This is the upper of two bearings on which a worm drive unit swings by six degrees, by hand, around a fixed steel pin 14.98 mm thick. Heights count from the top of the unit's aluminium block, which has a 17 mm H7 seat there; 11.7 mm down, the seat starts to break into the tunnel of the worm's shaft. A shim ring of 15 x 21 mm, held by a circlip on the pin, lies 2.5 mm above the block and keeps the unit down. In a jam the pin pushes sideways with 0.7 kN and the unit lifts against the ring with 0.3 kN. Both bearings must line up, as play here adds to the drive's backlash. The unit is taken off before the platform is baked. Forty are needed a year.

An aluminium block would wear on a steel pin, so a bush of tin bronze CuSn12 is pressed in. It is turned from bar, with seat and bore in one chucking so that they are concentric.

The outside is 17.04 mm, for a firm press fit, and tapers over its last 1.2 mm so that it enters straight. Pressing closes the bore by about 0.02 mm. A bore of 15.02 mm closes to 15.00 mm, which leaves a 15 H7 reamer less than 0.02 mm to cut, too little to bring the two bearings in line. So the bore is made 14.8 mm, which closes to 14.78 mm and leaves about 0.2 mm to ream. It is then reamed to 15 H7 in line with the lower bearing, which leaves only a few hundredths of play on the pin.

Below the flange the bush is 12 mm long and so uses all the solid wall above the shaft's tunnel. Over the full 14.5 mm a jam gives 700 / (15 x 14.5) = 3.2 MPa.

The flange, 24 mm across and 2.5 mm thick, covers the whole shim ring. The lift of 0.3 kN spreads over 170 mm², which is 1.8 MPa.

The model, in OpenSCAD:

```openscad
// Pivot bush.

$fn = 96;

EDGE = 0.4;
LEAD_IN = 1.2;
LEAD_ANGLE = 20;
LEAD_STEP = LEAD_IN * tan(LEAD_ANGLE);
RING_GAP = 0.3;  // chamfer at the lower end of the bore
PIVOT_D = 15;
BUSH_FLANGE_D = 24;
BUSH_FLANGE_T = 2.5;
BUSH_D = 17;
BUSH_L = 12;
PRESS = 0.04;
REAM_STOCK = 0.2;  // left in the bore, which is reamed to PIVOT_D after pressing

bore = (PIVOT_D - REAM_STOCK) / 2;
r = (BUSH_D + PRESS) / 2;
flange = BUSH_FLANGE_D / 2;

module bush() {
    rotate_extrude()
        polygon([
            [bore, RING_GAP - BUSH_L],
            [bore + RING_GAP, -BUSH_L],
            [r - LEAD_STEP, -BUSH_L],
            [r, LEAD_IN - BUSH_L],
            [r, 0],
            [flange, 0],
            [flange, BUSH_FLANGE_T - EDGE],
            [flange - EDGE, BUSH_FLANGE_T],
            [bore, BUSH_FLANGE_T]
        ]);
}

bush();
```
